Two of these link the sliding upper jaw of a phone clamp to springs inside its two posts, so 2,000 are needed a year. Each post is a tube. Counting down from its top, there is a 2 mm lip with a 2.6 mm hole, then a 5.3 mm bore to 25 mm, then a 6 mm bore to the open lower end at 65.1 mm.

A spring, 4.8 mm outside and 3.8 mm inside, sits under the lip and must pull the jaw down with up to 11 N. The jaw has a 6 mm deep M2.5 thread. It has to travel from resting on the tube to 37.7 mm above it, and stop there inside the tube. The part is fitted from below, up the tube, by screwdriver. When the clamp is fully open, a knock of 30 N may hit the jaw from the side, shared by both posts.

This is in effect a long, thin screw, so it is made like one: cut from wire, headed, threaded, then slotted.

The shank is 2.5 mm, which slides in the lip's hole and passes through the spring. Its 5.8 mm head carries the spring, runs in the 6 mm bore, and cannot enter the 5.3 mm one. That step is the jaw's upper stop. From the head's upper face to the tip is 66.7 mm: 25 mm of tube, 37.7 mm of opening and 4 mm of thread. With the jaw down, the 1.8 mm head still ends 0.6 mm inside the tube.

The sideways knock sets the material. Half of 30 N at the jaw's middle, 40.7 mm above the tube, is 610 N mm, or about 400 MPa in a 2.5 mm shank. Soft wire could stay bent. 23MnB4, hardened and tempered to the strength of a 10.9 screw, springs back. A slot of 1 x 0.8 mm in the head takes the screwdriver.

The model, in OpenSCAD:

```openscad
// Holder rod, head down. A screwdriver reaches the slot in its head up the tube.
//
// The tube's top is at z = 141.5. The rod stands as with a phone 78.5 wide in the clamp, the jaw 17.7 above the tube.

$fn = 96;

HOLDER_TOP = 80.7;
ROD_D = 2.5;
PHONE_H = 78.5;
JAW_Z = HOLDER_TOP + PHONE_H;
ROD_BOTTOM = 94.7;
ROD_HEAD_D = 5.8;
ROD_HEAD_H = 1.8;
ROD_SLOT_W = 1;
ROD_SLOT_H = 0.8;
ROD_THREAD = 4;
eps = 0.01;

difference() {
    translate([0, 0, ROD_BOTTOM]) {
        cylinder(d = ROD_HEAD_D, h = ROD_HEAD_H);
        cylinder(d = ROD_D, h = JAW_Z + ROD_THREAD - ROD_BOTTOM);
    }
    translate([-ROD_HEAD_D, -ROD_SLOT_W / 2, ROD_BOTTOM - eps])
        cube([2 * ROD_HEAD_D, ROD_SLOT_W, ROD_SLOT_H + eps]);
}
```
